Design the piece that clamps one face of a transformer's loose laminations and stands the transformer on a case floor; a second one does the same on the opposite face, so 1,000 are needed a year. The core is 66 mm wide, 55 mm high and 30 mm thick, with four M4 bolts through it on a 55 × 44 mm pattern about its centre, where the coil former, 43.2 mm wide and 32.6 mm high, stands out 10.6 mm from each face. On the floor are two M3 studs, 55 mm apart and 14 mm out from that face, and core and coils together weigh 0.9 kg.

One bent sheet can do both jobs: its upright presses on the core and its foot goes over the floor studs. It is laser cut from 1 mm steel, bent once and zinc plated.

The upright is as wide as the core, 66 mm. A window of 45 × 34 mm lets the coil former through with 0.9 mm to spare at each side and 0.7 mm above and below. The rim left around it is 10.5 mm wide beside and above the window, so it covers nearly all of the core's 11 mm legs. Four 4.5 mm holes pass the bolts.

The core hangs 4 mm above the underside of the foot. The bend's outside radius is 2 mm, so the laminations lie wholly on flat sheet. The foot is 19 mm deep and reaches 5 mm past the studs, enough for their washers.

Each frame carries half the weight, 4.4 N. At the bend that is 4.4 × 13 / (66 × 1² / 6) = 5 MPa, so 1 mm is ample.

The part in OpenSCAD (millimetres):

```openscad
// Core frame, drawn lying down: +y points up from the floor, and the core's face is z = 0 with its centre at the origin.

$fn = 96;

SHEET = 1;
M3_CLEAR = 3.4;
M4_CLEAR = 4.5;
LIMB = 22;
CORE_LIFT = 4;
LEG = LIMB / 2;
CORE_W = 6 * LEG;
CORE_H = 5 * LEG;
CORE_BOLTS = [CORE_W - LEG, CORE_H - LEG];
FRAME_WINDOW = [45, 34];
FRAME_FOOT = 19;
FRAME_STUD = 14;
FRAME_DROP = CORE_LIFT + CORE_H / 2;
eps = 0.01;

function corners(pitch, y = 0) =
    [for (j = [-1, 1], i = [-1, 1]) [i * pitch[0] / 2, y + j * pitch[1] / 2]];

// The section of a right-angled bend of inside radius t: its heel at the origin, its legs to u and v.
module angle(u, v, t) {
    intersection() {
        square([u, v]);
        difference() {
            offset(r = 2 * t) translate([2 * t, 2 * t]) square([2 * u, 2 * v]);
            offset(r = t) translate([2 * t, 2 * t]) square([2 * u, 2 * v]);
        }
    }
}

module rectangle_rounded(size, r) {
    offset(r = r) square([size[0] - 2 * r, size[1] - 2 * r], center = true);
}

difference() {
    rotate([90, 0, 90])
        linear_extrude(CORE_W, center = true)
            translate([-FRAME_DROP, 0])
                angle(CORE_LIFT + CORE_H, FRAME_FOOT, SHEET);

    translate([0, 0, -eps])
        linear_extrude(SHEET + 2 * eps) {
            rectangle_rounded(FRAME_WINDOW, 1);
            for (c = corners(CORE_BOLTS))
                translate(c) circle(d = M4_CLEAR);
        }

    for (i = [-1, 1])
        translate([i * CORE_BOLTS[0] / 2, -FRAME_DROP - eps, FRAME_STUD])
            rotate([-90, 0, 0])
                cylinder(h = SHEET + 2 * eps, d = M3_CLEAR);
}
```
